Each robot elbow has a turning plate on either side, and we'd like a neat dark cover over it. It must come off without tools, since the joint's screw is behind it. It carries no load beyond a guest's touch.

Take the plate's inner face as zero and measure outward. The plate is 3 mm thick: a disc of 42 mm diameter with a strip 22 mm wide running down the forearm. In its centre is an M4 button head, 7.6 mm across and 2.2 mm high. On some sides a pin head of 9 mm diameter, 1.2 mm high, also stands on the plate, 15 mm from the centre, 45° clockwise off the strip's backward extension as seen from outside. Behind the plate is a fixed drum of 61 mm diameter, whose face lies at −0.5 mm. The forearm's cover leaves 10 mm outward from zero. Four to a robot, so 160 a year.

The cap should read as the end of the drum, so it has the same 61 mm diameter. It is 7.2 mm thick, which leaves almost 3 mm to the forearm's cover.

Its back is hollowed to fit the plate: a pocket of 42.6 mm diameter, 3 mm deep, and a channel 22.6 mm wide for the strip. The channel keeps the cap from turning. The rim round the pocket ends at zero, so it passes the drum with 0.5 mm to spare.

A 9 mm recess in the middle, 5.7 mm deep, clears the screw head and leaves 1.5 mm of front. A 10 mm recess clears the pin head, so the same cap fits sides with and without it. Adhesive tape on the pocket's floor holds the cap, and it peels off for the screw.

All these depths differ, which printing in PA12 gives in one go. The outer edge is rounded, a fine ring is grooved into the face at 48 mm, and it is painted black.

The part in OpenSCAD (millimetres):

```openscad
// Elbow cap.

$fn = 180;

BARREL_D = 61;
CAP_T = 7.2;
CAP_RING_D = 48;
GROOVE = 0.8;
CRANK = 15;
LINK_T = 3;
CRANK_AT = CRANK * [0, cos(45), sin(45)];
eps = 0.01;

r = BARREL_D / 2;
line = CAP_RING_D / 2;

rim_r = 3;
rim_z = CAP_T - 1;
// The rim's arc turns from the upright side to the sloping top.
rim_turn = atan2(r - line - GROOVE, CAP_T - rim_z);
rim_centre = [r - rim_r, rim_z - rim_r * tan(rim_turn / 2)];
rim_steps = 32;

// A solid of revolution about z from (radius, z) corners.
module turned(profile) {
    rotate_extrude() polygon(profile);
}

module cap() {
    difference() {
        turned(concat(
            [[0, 0], [r - 0.8, 0], [r, 0.8]],
            [for (i = [0 : rim_steps])
                let (a = rim_turn * i / rim_steps)
                rim_centre + rim_r * [cos(a), sin(a)]],
            [[line + GROOVE, CAP_T], [line, CAP_T - GROOVE], [line - GROOVE, CAP_T], [0, CAP_T]]
        ));

        translate([0, 0, -eps])
            cylinder(r = 21.3, h = LINK_T + eps);

        translate([0, -11.3, -eps])
            cube([r + eps, 2 * 11.3, LINK_T + eps]);

        translate([0, 0, -eps])
            cylinder(r = 4.5, h = LINK_T + 2.7 + eps);

        translate([-CRANK_AT[2], CRANK_AT[1], -eps])
            cylinder(d = 10, h = LINK_T + 1.6 + eps);
    }
}

cap();
```
